Design the corner piece that joins a cross beam, a mast and a guide rod at the top of a wheeled walking trainer.

- Datum: mast axis, and the beam's underside as height 0; "inward" is along the beam.
- Mast: 38 mm tube, coated, entering from below to height 70. Its plugged top has a central M8 thread.
- Guide rod: 20 mm, parallel to the mast, 57 mm inward, entering from below to height 60.
- Beam: rectangular tube 50 × 100 mm, wall 1.5, starting 30 mm inward.
- Beam holes, 39 mm inward: 5.5 mm, at heights 13 and 87 in the rear wall and 13 in the front wall.
- Beam hole, 57 mm inward: 6.6 mm, at height 30 in the rear wall, to reach the rod.
- Beam hole, 57 mm inward: 21 mm, in the underside, where the rod enters.
- Load: up to 550 N fore and aft from the rod.
- The beam is lowered onto both masts as one unit.
- 120 a year, for left and right ends alike.

One block has to hold mast and rod parallel, so both bores are made from the same side in one milled piece of 6061. At 120 a year that needs no casting pattern.

Outside the beam the piece continues its 50 × 100 mm section and ends in a half round about the mast. Inside, a tenon 47 mm long fills the tube with 0.2 mm free on each side. The mast's bore is 38.4 mm, which leaves room for its coating while the beam is lowered on. The rod's bore is 20 mm, and a set screw presses on the rod.

An M8 screw from above, its head sunk 9 mm, draws the piece down onto the mast's plug.

Every side thread is made on both faces. Turned half round, the same piece therefore fits the other end of the beam.

A pocket 32 mm deep in the tenon's end and a 16 mm bore between mast and rod take out weight where no screw needs metal.

CAD program (CadQuery, mm):

```python
"""Beam end. About the mast's axis. Its tenon goes into the beam and takes the guide rod."""

import cadquery as cq

TUBE_D = 38
HALF_TRACK = 395
MAST_TOP = 1470
BEAM_Z, BEAM_H, BEAM_W, BEAM_WALL, BEAM_X, BEAM_PLUG = 1400, 100, 50, 1.5, 365, 47
BEAM_SCREW_X, BEAM_SCREW_Z = 356, (13, 87)
ROD_D = 20
ROD_X = 338
ROD_TOP = 1460
ROD_SCREW_Z = 30
BETWEEN_X = -33
PITCH = {2.5: 0.45, 3: 0.5, 4: 0.7, 5: 0.8, 6: 1, 8: 1.25}
CORE = {2.5: 2.05, 3: 2.5, 4: 3.3, 5: 4.2, 6: 5, 8: 6.8}
CLEAR = {2.5: 2.9, 3: 3.4, 4: 4.5, 5: 5.5, 6: 6.6, 8: 9}


def tapped(body, plane, points, d, depth, way):
    """A blind thread, drilled three pitches deeper."""
    for diameter, deep in ((d, depth), (CORE[d], depth + 3 * PITCH[d])):
        body = body.copyWorkplane(plane).pushPoints(points).circle(diameter / 2).cutBlind(way * deep)
    return body


root, room = BEAM_X - HALF_TRACK, BEAM_WALL + 0.2
tenon = BEAM_W / 2 - room

plug = (
    cq.Workplane("XY", origin=(root - BEAM_PLUG / 2, 0, room))
    .box(BEAM_PLUG, 2 * tenon, BEAM_H - 2 * room, centered=(True, True, False))
    .edges("|Z and <X")
    .chamfer(1)
)
end = (
    cq.Workplane("XY")
    .moveTo(root, -BEAM_W / 2)
    .lineTo(0, -BEAM_W / 2)
    .threePointArc((BEAM_W / 2, 0), (0, BEAM_W / 2))
    .lineTo(root, BEAM_W / 2)
    .close()
    .extrude(BEAM_H)
    .union(plug)
)

end = (
    end.copyWorkplane(cq.Workplane("XY"))
    .circle((TUBE_D + 0.4) / 2)
    .cutBlind(MAST_TOP - BEAM_Z)
    .copyWorkplane(cq.Workplane("XY", origin=(ROD_X - HALF_TRACK, 0, 0)))
    .circle(ROD_D / 2)
    .cutBlind(ROD_TOP - BEAM_Z)
    .copyWorkplane(cq.Workplane("XY", origin=(0, 0, BEAM_H)))
    .cboreHole(CLEAR[8], 15, 9, depth=BEAM_H / 2)
)

screws = [(BEAM_SCREW_X - HALF_TRACK, z) for z in BEAM_SCREW_Z]
for side in (-1, 1):
    end = tapped(end, cq.Workplane("XZ", origin=(0, side * tenon, 0)), screws, 5, 12, side)

rod_screws = (
    cq.Workplane("XZ", origin=(ROD_X - HALF_TRACK, 0, ROD_SCREW_Z))
    .circle(6 / 2)
    .extrude(tenon, both=True)
)
end = end.cut(rod_screws)

# lightening
pocket = (
    cq.Workplane("YZ", origin=(root - BEAM_PLUG, 0, 79))
    .rect(38, 30)
    .extrude(32)
    .edges("|X")
    .fillet(8.5)
)
end = end.cut(pocket)
end = (
    end.copyWorkplane(cq.Workplane("XY", origin=(BETWEEN_X, 0, 0)))
    .circle(16 / 2)
    .cutBlind(BEAM_H - 10)
)

result = end
```
